- Spaces a thin side cover from the machine's frame at each of its four screws.
- The cover is 2.5 mm ABS, formed over a mould. Its flat wall runs parallel to the frame plate, with 6.5 mm between them.
- An M3 countersunk screw, 14 mm long, goes in from outside, through cover and pad, into a thread in the 5 mm frame plate.
- A hand may push on the cover with 50 N.
- When the cover is taken off, no loose pieces may fall out, and no fixing may show outside apart from the screw.
- Wiped with wet cloths and vinegar.
- 800 a year.

Without support, tightening the screw would pull the thin wall in by 6.5 mm. The pad is a plain ring of exactly that length, so the screw can be tight while the wall stays flat. Its last 5 mm then fill the frame's thread.

I turn it from ABS rod because the cover is ABS too. Solvent bonds the two, so the pad comes off with the cover and nothing shows outside. At 24 mm diameter it has about 400 mm² to glue and spreads a push over the wall. The hole is 3.4 mm, clear of the M3 screw, with a small lead-in at both ends. The outer edges are chamfered by 0.5 mm.

The model, in build123d:

```python
"""Cover pad."""

from build123d import *

CLEAR = {3: 3.4, 4: 4.5, 5: 5.5, 6: 6.6, 10: 11}  # clearance holes
LEFT_SIDE = -147
WALL = 2.5
BAY = 133
FRAME_T = 5
OUTSIDE = BAY + FRAME_T


def outline(*corners):
    """A polygon; a corner's third number rounds it."""
    with BuildSketch() as sketch:
        Polygon(*[c[:2] for c in corners], align=None)
        for c in corners:
            if len(c) > 2:
                fillet(sketch.vertices().sort_by_distance((*c[:2], 0))[0], c[2])
    return sketch.sketch


def turned(*steps, bore=0, ends=0.5):
    """Revolves steps (diameter, from, to) about z, with chamfers at both ends."""
    rim = [(d / 2, z) for d, z0, z1 in steps for z in (z0, z1)]
    (r0, z0), (r1, z1) = rim[0], rim[-1]
    if ends:
        rim = [(r0 - ends, z0), (r0, z0 + ends), *rim[1:-1], (r1, z1 - ends), (r1 - ends, z1)]
    lead = min(ends, 0.3) if bore else 0
    core = [(bore / 2 + lead, z1), (bore / 2, z1 - lead), (bore / 2, z0 + lead), (bore / 2 + lead, z0)] if lead else [(bore / 2, z1), (bore / 2, z0)]
    revolve(Plane.XZ * outline(*rim, *core), Axis.Z)


with BuildPart() as pad:
    turned((24, 0, -LEFT_SIDE - WALL - OUTSIDE), bore=CLEAR[3])

result = pad.part
```
